Cooling water for a welding gun's two arms has to be shared out on the gun itself. There are two separate circuits, supply and return, at 4 bar. Each has three connections with M12 x 1.5 push-in fittings, 19.5 mm across the corners of their hexagons and sealed by a ring on the block's face: the main hose and one arm's hose leave upward, the other arm's hose leaves to the rear.

The part goes on an upright aluminium plate with two M6 threads, level and 52 mm apart. From the rear thread, a pivot washer 32 mm across and 4 mm thick is centred 30 mm behind and 4 mm above; its screw head is 13 mm across and stands 8 mm further out. Rear fittings must pass over it. Spatter and wet surroundings. 1,000 guns a year.

Two circuits with three ports each fit in one block with two parallel drillings. Brass C360 resists the water, and drills and taps fast. A 45 by 55 mm bar is sawn to 78 mm and its rear end milled smooth and square, down to 76 mm, because the rear fittings' rings would leak on a sawn face. It needs no other shaping.

Each gallery is drilled 66 mm deep from the rear face and stops inside the block, so there is no far end to plug. Its mouth is the rear port. Two ports from the top, 36 mm apart, break into it.

The galleries lie 20 and 42 mm from the plate. At 20 mm a rear fitting's hexagon stays 10 mm off the plate and clears the 4 mm washer; being 21 mm above the mounting holes, it also passes just over the screw head. The 22 mm between galleries leaves 2.5 mm between hexagons.

Two 6.6 mm holes run through the lower part, with 12 mm of metal between them and the water.

The part in CadQuery (millimetres):

```python
"""Water manifold. Two galleries, for the supply and the return.

The plate's face is y = 0, and the block stands out from it toward -y. x points forward and z up;
the plate's rear thread is at x = 314, z = 31.
"""

import math
import cadquery as cq

CLEAR = {3: 3.4, 4: 4.5, 5: 5.5, 6: 6.6, 8: 9, 10: 11, 12: 13.5, 16: 17.5, 20: 22}
FITTING_THREAD = 12
FITTING_PITCH = 1.5
MANIFOLD_X, MANIFOLD_Z, MANIFOLD_W, GALLERY_Z, GALLERIES, MANIFOLD_PORTS = (302, 378), (23, 68), 55, 52, (20, 42), (324, 360)
MANIFOLD_SCREWS = [(314, 31), (366, 31)]


def tapped(size, pitch, depth, drilled):
    """A blind thread from z = 0 down, with its tap drill and the drill's point."""
    r = (size - pitch) / 2
    point = r / math.tan(math.radians(59))
    return (
        cq.Workplane("XZ")
        .polyline([(0, 0), (size / 2, 0), (size / 2, -depth), (r, -depth), (r, -drilled), (0, -drilled - point)])
        .close()
        .revolve(360, (0, 0), (0, 1))
    )


block = (
    cq.Workplane("XZ")
    .moveTo(MANIFOLD_X[0], MANIFOLD_Z[0])
    .rect(MANIFOLD_X[1] - MANIFOLD_X[0], MANIFOLD_Z[1] - MANIFOLD_Z[0], centered=False)
    .extrude(MANIFOLD_W)
    .pushPoints(MANIFOLD_SCREWS)
    .circle(CLEAR[6] / 2)
    .cutBlind(MANIFOLD_W)
)

gallery = tapped(FITTING_THREAD, FITTING_PITCH, 10, drilled=66).rotate((0, 0, 0), (0, 1, 0), -90)
port = tapped(FITTING_THREAD, FITTING_PITCH, 9, drilled=14)
for y in GALLERIES:
    block = block.cut(gallery.translate((MANIFOLD_X[0], -y, GALLERY_Z)))
    for x in MANIFOLD_PORTS:
        block = block.cut(port.translate((x, -y, MANIFOLD_Z[1])))

result = block
```
